We need the latch that locks a network module into its cage. Origin on its pivot axis, y rearward, z up, mm.

- Pivot: two 1.6 wide seats, 6.4 over their ends, either side of a 4.3 wide channel, which widens to x −3.7 from y −9.5 to −4.6; a plate closes them at z −0.8, cut out 4.4 wide under the channel ahead of y 1.6.
- Cage tab: locks on a post 2.6 wide and 2.6 long, front face at y 8.5, 0.4 to 0.75 below the module's underside (z 1.4). It pushes that face rearward with 90 N. On entry the tab comes from the rear.
- Release: a cam at x −4.4 to −1 presses from above near y −13.4, from z 0 down to −1.47. The post must then be less than 0.1 proud.
- Stop: a roof at z −0.15, x −3.6 to −2.5, y −10.5 to −9.5.
- Overhead: plastic at z 0.55, y −10.45 to −1.25; the film under the circuit board at z 3.55, y 2.5 to 11.9.
- Return: a leaf pushes up at y −8.6, z −0.5, with about 0.7 N.

Make 200,000 a year.

The pull acts 1.1 above the pivot, so 90 N turns the post further out, and a neck at the front rests against the stop. The moment is 99 N mm. The arm is 4 wide and 1.45 deep at the hub. Its weakest stretch, 1.0 deep, carries the post and sees 115 MPa in bending plus 22 direct, about 60 % of zinc's yield.

The cam's 1.47 at 13.4 turns the rocker 6.3°, which lifts the post from 0.6 proud to 0.33 inside the underside.

The post is square in front, to hold, and ramped behind, to pass the tab on entry. The leaf holds the post out with only about 0.6 N at first, so the post gives way to a stiffer tab and springs back behind it. In front, the arm stays at z 0.4 under the plastic, then cranks up behind the pivot to reach the post.

Zinc die casting makes finger, neck, post and 1.5 trunnions in one shot from an open-and-shut die, with the trunnions on the parting line. Nickel over copper protects it.

CAD program (CadQuery, mm):

```python
"""Latch rocker."""

import cadquery as cq

BELLY = 2.9
POST_W, POST_L, POST_H, POST_Y = 2.6, 2.6, 0.6, 2.5
HINGE_Z = 2.1
CAM_HEEL = (-1.15, -0.6)
PIVOT_Y = -6
PIVOT_Z = 1.5
SEAT_D = 1.6
ROCKER_W = 4
TRUNNION_D = SEAT_D - 0.1
TRUNNION_L = 6
NECK, FINGER_X, FINGER_TIP, FINGER_END, FINGER_T = (-3.5, -2.6), -1.45, -15.6, -13.25, 0.7
NECK_END = -12
NECK_LOW = -1.4
NECK_HIGH = -0.15
ARM_END = -8.9
ARM_LOW = -0.5
ARM_HIGH = 0.4
HUB_L, HUB_LOW, HUB_HIGH = 1.2, -0.8, 0.65  # deepest at the pivot, where a pull on the post bends it most
CRANK_LOW, CRANK_Y, CRANK_END, POST_ARM_T, ROCKER_END = -0.6, 2.6, 4.8, 1.05, POST_Y + POST_L + 0.3 - PIVOT_Y


def side(x):
    return cq.Workplane("YZ", origin=(x, 0, 0))


def level(z):
    return cq.Workplane("XY", origin=(0, 0, z))


belly, post, heel = BELLY - PIVOT_Z, POST_Y - PIVOT_Y, HINGE_Z + CAM_HEEL[1] - PIVOT_Z
finger = [(FINGER_END, heel), (FINGER_TIP + 0.8, heel), (FINGER_TIP, heel - FINGER_T)]

# the tail lies just inside the belly, and its end is ramped across the whole width
rocker = (
    side(0)
    .polyline([
        (ARM_END, ARM_LOW), (-2 * HUB_L, HUB_LOW), (0, HUB_LOW), (HUB_L, CRANK_LOW), (CRANK_Y, CRANK_LOW),
        (CRANK_END, belly + 0.05), (ROCKER_END - 0.8, belly + 0.05), (ROCKER_END, belly + 0.35),
        (ROCKER_END, belly + 0.7), (post, belly + POST_ARM_T), (CRANK_END - 1.1, belly + POST_ARM_T),
        (HUB_L, HUB_HIGH), (0, HUB_HIGH), (-HUB_L, ARM_HIGH), (ARM_END, ARM_HIGH),
    ])
    .close()
    .extrude(ROCKER_W / 2, both=True)
)
rocker = rocker.union(
    level(ARM_LOW)
    .polyline([(NECK[0], ARM_END), (0, ARM_END), (0, ARM_END + 5), (NECK[0], ARM_END + 2)])
    .close()
    .extrude(ARM_HIGH - ARM_LOW)
)

# the neck's level top rests against the body
rocker = rocker.union(
    side(NECK[0])
    .polyline([
        *finger, (FINGER_TIP, NECK_LOW), (ARM_END, NECK_LOW), (ARM_END + 2, ARM_LOW), (ARM_END + 2, ARM_HIGH),
        (ARM_END, ARM_HIGH), (ARM_END - 0.4, NECK_HIGH), (NECK_END + 1, NECK_HIGH), (NECK_END - 0.5, -0.5),
        (FINGER_END + 0.3, -0.5),
    ])
    .close()
    .extrude(NECK[1] - NECK[0])
)
rocker = rocker.union(
    side(NECK[1])
    .polyline([
        *finger[:2], (FINGER_TIP + 0.4, heel - FINGER_T / 2), (FINGER_TIP + 0.4, heel - FINGER_T),
        (FINGER_END, heel - FINGER_T),
    ])
    .close()
    .extrude(FINGER_X - NECK[1])
)

# lock post: square to the front, a ramp to the rear
rocker = rocker.union(
    side(0)
    .polyline([
        (post, belly + 0.5), (post, belly - POST_H), (post + 0.8, belly - POST_H), (post + POST_L, belly),
        (ROCKER_END, belly + 0.35),
    ])
    .close()
    .extrude(POST_W / 2, both=True)
)
rocker = rocker.union(side(-TRUNNION_L / 2).circle(TRUNNION_D / 2).extrude(TRUNNION_L))

result = rocker
```
